In a robot's slewing joint this shaft links motor, reducer, brake and encoder, while a 10 mm cable tube runs through it at a different speed. Measured rearward from the front bearing's front face, bearings of 15 mm bore and 5 mm width sit at 0 and 28.5 mm, a motor rotor of 33 mm bore at 11 to 25, a brake disc at 36.5 to 45 whose 15 mm bore has a flat 7 mm from the axis, and an encoder hub of 15 mm bore that stops on the shaft's end at 54.2; the reducer's 15 mm hub reaches 10.7 mm forward. Retaining compound bonds the rotor and the reducer's hub to the shaft. It turns at up to 800 rpm with 1.4 N m at peak, in a sealed housing, 100 a year.

Torque hardly loads this shaft: 1.4 N m in a tube of 15 mm outside and 11 mm inside gives about 3 N/mm². So it can be aluminium, and 7075 keeps thin walls firm under pressed bearings. The 11 mm bore leaves 0.5 mm all round the cable tube.

The widest part is in the middle, so it is turned from both ends. A 33 mm seat carries the rotor, which stops against a 35 mm flange at its back. Shoulders of 17.5 mm locate both bearings' inner rings. Only the two bearing seats are a full 15 mm; the rest is 0.03 mm smaller, so bearings and hubs slide on without scraping.

One milled flat, 7 mm from the axis, runs from behind the rear bearing to the end. It drives the brake disc and gives the encoder hub's set screw a seat, so both come off again without heat. The wall there is still 1.5 mm.

The part in build123d (millimetres):

```python
"""Turntable rotor shaft. From the front: wave generator, bearing, rotor, bearing, and on one flat the brake's disc and the encoder's hub.
z = 0 is the joint's output face, 55.8 ahead of the front bearing's front face; rearward is -z."""

from math import radians, sin, tan
from types import SimpleNamespace
from build123d import *

BOARD_T = 1.6
RETAINER_Z = -5
END_PLATE_T = 7
CAN_PILOT = 1.5
ROTOR_BEARING = (15, 24, 5)
ROTOR_BORE = 11
WAVE_H = 1.5
BRAKE = (48, 12)
BOARD_GAP = 10
RING_GAP = 1.3
RING_SEATS = (2.5, 7.5)
SHAFT_FLAT = 7
CAP_ROOM = 30
MOTOR_60 = SimpleNamespace(d=60, stack=10, gap_d=43, bore=33, winding=4.5, rim=1.8, air_gap=0.6, slots=18, poles=20, can_l=30)


def stack_back(motor):
    """How far the back of the stator's stack lies behind the mouth of its can."""
    return CAN_PILOT + 1 + motor.winding + motor.stack


def frame_size(**given):
    """What all joints with one size of reducer share."""
    j = SimpleNamespace(**given)
    j.ring_z = RETAINER_Z - j.bearing[2]  # back of the output bearing
    j.boss_z = j.ring_z - j.clamp_t  # the flexspline's boss
    j.spline_z = j.boss_z - j.cup  # motor side of the circular spline
    j.plate_z = j.spline_z - END_PLATE_T  # mouth of the motor can
    j.flange_d = j.bearing[0] + 8.3
    return j


def joint_sizes(frame, **given):
    j = SimpleNamespace(**vars(frame), **given)
    j.stack_z = j.plate_z - stack_back(j.motor)
    j.can_z = j.plate_z - j.motor.can_l  # back of the motor can
    j.board_z = j.can_z - j.brake[1] - BOARD_GAP
    j.plug_z = j.board_z - BOARD_T  # the board's outer face
    j.tube_z = j.plug_z - RING_GAP - RING_SEATS[1]
    j.cap_z = j.plug_z - CAP_ROOM
    return j


J25 = frame_size(size=25, ratio=160, d=100, back_bore=85, cap_d=83, cap_screw=4, cap_pcd=92.5, bearing=(50, 80, 13), rollers=(64.3, 4.9),
                 retainer_screw=4, retainer_pcd=89, link_screw=5, link_pcd=41, dowel=6, clamp_t=5, spline=(85, 10, 75), spline_screw=(4, 20),
                 teeth_d=63.5, cup=31.8, boss=(40, 20, 30), boss_t=5, boss_screws=8, boss_screw=(5, 18), boss_dowel=(4, 16))
AXIS_1 = joint_sizes(J25, name="Turntable", motor=MOTOR_60, brake=BRAKE, end=-80, neck=None, cap_holes=8)


def outline(points):
    """A face from its corners. A third number rounds that corner, or chamfers it if negative."""
    runs = []
    for before, point, after in zip([points[-1], *points], points, [*points[1:], points[0]]):
        corner, size = Vector(*point[:2]), point[2] if len(point) > 2 else 0
        a, b = (Vector(*before[:2]) - corner).normalized(), (Vector(*after[:2]) - corner).normalized()
        half = radians(a.get_angle(b)) / 2
        reach = size / tan(half) if size > 0 else -size
        crown = corner + (a + b).normalized() * (size / sin(half) - size) if size > 0 else None
        runs.append((corner + a * reach, crown, corner + b * reach))
    edges = []
    for (start, crown, end), following in zip(runs, [*runs[1:], runs[0]]):
        if (end - start).length > 1e-6:
            edges.append(Edge.make_line(start, end) if crown is None else Edge.make_three_point_arc(start, crown, end))
        if (following[0] - end).length > 1e-6:
            edges.append(Edge.make_line(end, following[0]))
    face = Face(Wire(edges))
    return face if face.normal_at().Z > 0 else -face


def section(points):
    """Half the section of a turned piece, from (diameter, z) corners."""
    return Plane.XZ * outline([(p[0] / 2, *p[1:]) for p in points])


j = AXIS_1

(d, _, w), rotor, waist = ROTOR_BEARING, j.motor.bore - 0.03, j.plate_z - CAN_PILOT - 1
front, seat, stop, back, end = j.spline_z + j.spline[1] - 0.3, j.spline_z - 1 - w, j.stack_z - 2, j.can_z + 1 + WAVE_H + w, j.board_z + RING_GAP + RING_SEATS[0]
nose = [(17.5, seat), (17.5, waist), (rotor, waist, -0.3)] if rotor > 18 else [(rotor, seat, -0.3)]
with BuildPart() as shaft:
    revolve(section([(ROTOR_BORE, front), (d - 0.03, front, -0.3), (d - 0.03, j.spline_z - 1), (d, j.spline_z - 1), (d, seat), *nose, (rotor, stop), (rotor + 2, stop), (rotor + 2, stop - 1.5),
                     (17.5, stop - 1.5), (17.5, back), (d, back), (d, back - w), (d - 0.03, back - w), (d - 0.03, end, -0.3), (ROTOR_BORE, end)]), axis=Axis.Z)
    with Locations((SHAFT_FLAT, 0, j.can_z)):
        Box(d, d, j.can_z - end, align=(Align.MIN, Align.CENTER, Align.MAX), mode=Mode.SUBTRACT)

result = shaft.part
```
